The camera mast of an exhibition robot is built up from short lengths of tube. This piece joins one length to the next, and the last length to the camera head.

- Tubes: 36 mm outside, 34 mm bore. The head's neck has a 34.1 mm bore and a notch 3.3 mm wide.
- Each tube end has a notch through one wall, 3.06 mm wide, whose round end is centred 5.5 mm from the tube's end. The notches must line up across the joint, because they set the head's direction.
- The mast turns to aim the cameras: 1.2 N m at most passes through the joint.
- Three 2.5 mm leads hang inside and twist as the mast turns.
- Nothing may stand out beyond 36 mm. The joint is in full view.
- Nine are needed a year.

Two spigots with a band between them join the tubes from inside and keep the outline at 36 mm. The piece is turned from 6061-T6 tube, one spigot in each set-up.

The spigots are 33.8 mm in diameter and 12 mm long, which leaves 0.2 mm on the diameter for adhesive. At 1.2 N m the force at that surface is 71 N over about 1,270 mm², under 0.1 MPa. The 4 mm band gives both tubes a square shoulder and shows as a neat seam.

Adhesive alone would not set the angle. A 3 mm pin is pressed into each spigot, 5 mm from its shoulder, and lies in the tube's notch. Both holes are reamed in one jig, so the notches line up.

The 30 mm bore leaves 1.9 mm of wall. The pins reach about 3 mm into it, and the three leads still have ample room.

The part in CadQuery (millimetres):

```python
"""Mast coupler. Bonded into two lengths of the mast; its band shows as a seam."""

import cadquery as cq

LEAD_IN = 0.4
BOND_GAP = 0.2  # on the diameter of a bonded spigot
PRESS = 0.012
KEY_D = 3
KEY_AT = 5
MAST_D = 36
MAST_WALL = 1
COUPLER_BAND, COUPLER_SPIGOT, COUPLER_BORE = 4, 12, 30


def key_seat(z, floor=0):
    """The room of a key pin's hole, from -x down to that radius."""
    return cq.Workplane("YZ", origin=(-MAST_D, 0, z)).circle((KEY_D - PRESS) / 2).extrude(MAST_D - floor)


MAST_SPIGOT_D = MAST_D - 2 * MAST_WALL - BOND_GAP


def coupler_section():
    r, low, high = MAST_SPIGOT_D / 2, -COUPLER_SPIGOT, COUPLER_BAND + COUPLER_SPIGOT
    return (
        cq.Workplane("XZ")
        .polyline([
            (COUPLER_BORE / 2, low),
            (r - LEAD_IN, low),
            (r, low + LEAD_IN),
            (r, 0),
            (MAST_D / 2, 0),
            (MAST_D / 2, COUPLER_BAND),
            (r, COUPLER_BAND),
            (r, high - LEAD_IN),
            (r - LEAD_IN, high),
            (COUPLER_BORE / 2, high),
        ])
        .close()
    )


COUPLER_KEYS = (-KEY_AT, COUPLER_BAND + KEY_AT)

coupler = coupler_section().revolve(360, (0, 0), (0, 1))
for z in COUPLER_KEYS:
    coupler = coupler.cut(key_seat(z))

result = coupler
```
